Job: a loose blade that closes the finger gap at the end of a lifting deck and gets out of the way as the deck comes down. Heights are from the centre of the deck's end face.

With the deck up, the gap runs from a fixed skirt's lower edge at -36 to the body's top at -82. The blade slides outside the skirt, on two spools that turn on M4 studs. Their 8 mm necks run in slots at x = ±244, whose lower ends are at -80.5. It should drop by its own weight.

As the deck comes down, the frame's side walls, at x = ±260 to ±265, catch the blade's lower edge and hold it at -42. Its top must then stay under the deck cover, at +15. Side skirts leave 547 mm of width. Between the skirt's face and the body there are 6 mm. 300 a year.

Its height follows from the lowered position. Between the walls that hold it at -42 and the cover at +15 there are 57 mm, so the blade is 56 high. Hanging, it reaches from -28 to -84 and laps the skirt by 8 mm and the body by 2.

I make it from 2 mm steel, 545 wide, with 1 mm free at each side. It weighs about 0.5 kg, enough to fall without a spring. The sheet also fits the 6 mm space with room for running clearance on both faces.

The two 4 mm holes take press-in studs that finish flush outside. They sit at x = ±244, 7.5 mm above the lower edge, which puts the spool necks at the bottom of their slots when the blade hangs. The corners have 2 mm radii. Laser-cut S235 with powder coat is enough for a part that carries nothing but itself. Laser cutting leaves the outline's edges square, though, and a hand can reach the upper one when the deck is up. So they are broken by 0.3 mm all round, on both faces, before the blade is coated. That leaves the lower edge a flat of 1.4 mm to rest on the walls.

The part in build123d (millimetres):

```python
"""Drop blade."""

from functools import cache
from build123d import *

HEIGHT = 350
STROKE = 100
EDGE_BREAK = 0.3  # on the cut edges of sheet that a hand meets
DECK_TOP = HEIGHT + STROKE
PAD_T = 2
COVER_T = 3
RAIL = 30
COVER_Z = DECK_TOP - PAD_T - COVER_T
RAIL_Z = COVER_Z - RAIL / 2
SKIRT_X = 273.5
BLADE_T = 2
BLADE_H = 56
BLADE_TRAVEL = 42
SPOOL_X = 244
SPOOL_RISE = 7.5
BLADE_TOP = COVER_Z - 1 - BLADE_TRAVEL


def level(z):
    return Plane.XY.offset(z)


def block(length, width, z0, z1, at=(0, 0), radius=0, plane=Plane.XY, mode=Mode.ADD):
    with BuildSketch(plane.offset(z0), mode=Mode.PRIVATE) as s:
        with Locations(*(at if isinstance(at, list) else [at])):
            RectangleRounded(length, width, radius) if radius else Rectangle(length, width)
    extrude(s.sketch, z1 - z0, dir=plane.z_dir, mode=mode)


def disc(d, z0, z1, at=(0, 0), plane=Plane.XY, mode=Mode.ADD):
    with BuildSketch(plane.offset(z0), mode=Mode.PRIVATE) as s:
        with Locations(*(at if isinstance(at, list) else [at])):
            Circle(d / 2)
    extrude(s.sketch, z1 - z0, dir=plane.z_dir, mode=mode)


def holes(plane, points, d, depth):
    disc(d, -depth, 0, list(points), plane, Mode.SUBTRACT)


SPOOL_SPOTS = [(i * SPOOL_X, BLADE_TOP - BLADE_H + SPOOL_RISE - RAIL_Z) for i in (-1, 1)]


@cache
def make_drop_blade():
    with BuildPart() as p:
        block(2 * SKIRT_X - 2, BLADE_H, 0, BLADE_T, (0, BLADE_TOP - BLADE_H / 2 - RAIL_Z), 2)
        chamfer(p.faces().filter_by(Axis.Z).edges(), EDGE_BREAK)  # the outline, on both faces
        holes(level(BLADE_T), SPOOL_SPOTS, 4, BLADE_T)  # for flush studs
    return p.part


result = make_drop_blade()
```
